Between a micro servo's circuit board and the potentiometer above it there is a 3.0 mm gap, which may vary by 0.3 mm either way. Something must keep the two from touching and hold the potentiometer up in its seat with a light, lasting push, without loading the solder joints much. Seen from the potentiometer's axis, its three terminals stand 3.25 mm away on one side, the lead's 0.6 mm solder holes are centred 3.1 mm away on the other, and the potentiometer is 8.5 mm wide; 100,000 servos a year are built.

The gap varies by a fifth of its height between its extremes, so a hard spacer would either rattle or strain the solder. Foam follows the gap. At 4 mm thick it is squeezed by a quarter in the nominal gap, and by 18 to 33 per cent over the whole range, so it always pushes and never goes solid.

The pad is 5 mm by 7 mm. The short side fits between the terminals and the lead's holes, with about 0.5 mm free at each when it is set 0.2 mm toward the terminals. The long side lies across the potentiometer and spreads the push. Corners have a 0.8 mm radius.

It is die-cut from self-adhesive sheet and stuck to the board first, so it can't slip while the board is laid in place.

The model, in build123d:

```python
"""Insulating pad. Foam, squeezed by a quarter: it lies between the board and the potentiometer, and presses that into its seat."""

from build123d import *

CORNER_R = 0.8
PAD_SIZE = (5, 7)
PAD_THICK = 4

with BuildPart() as part:
    with BuildSketch():
        RectangleRounded(*PAD_SIZE, CORNER_R)
    extrude(amount=PAD_THICK)

result = part.part
```
